On a 12 mm pump shaft, a spring-loaded face seal has to be supported from below at its working height. Between the seal's foot and the circlip that carries it there is a 5 mm gap; fill it with one part.

Take the circlip's upper face as datum, shaft vertical. The circlip fits a 12 mm shaft; its ring is about 15 mm across, but its two eyes stick out to 9 mm from the axis. The seal's foot is at 5 mm, a flat ring from 12 to 22 mm diameter, and it must sit square. The part slides on from the top of the shaft and turns with it at 3,500 rpm.

Only the seal's spring presses on it; liquid at up to 5 bar surrounds it on all sides. The waterway round it is 45 mm wide. It works in water-based coolant, 8,000 a year.

A circlip alone is a poor seat for the seal: its ring is narrow and its eyes stick out on one side only. A plain collar gives the seal's foot an even face.

It is 5 mm long, which puts the seal at its working height, and 20 mm outside. That is wider than the circlip's eyes, at 18 mm, and covers most of the seal's foot, while leaving the waterway open. The 12.2 mm bore slides over the shaft with 0.1 mm all round.

The load is light, so strength decides nothing; stainless 304 is there for the coolant. The collar is cut from tube and faced to length on the lathe, which gives the two flat, parallel faces that the seal needs. It has no steps or grooves and fits either way up.

The part in CadQuery (millimetres):

```python
"""Seal collar."""

import cadquery as cq

COLLAR_D = 20
COLLAR_L = 5
SPACER_BORE = 12.2

result = (
    cq.Workplane("XY")
    .circle(COLLAR_D / 2)
    .circle(SPACER_BORE / 2)
    .extrude(COLLAR_L)
)
```
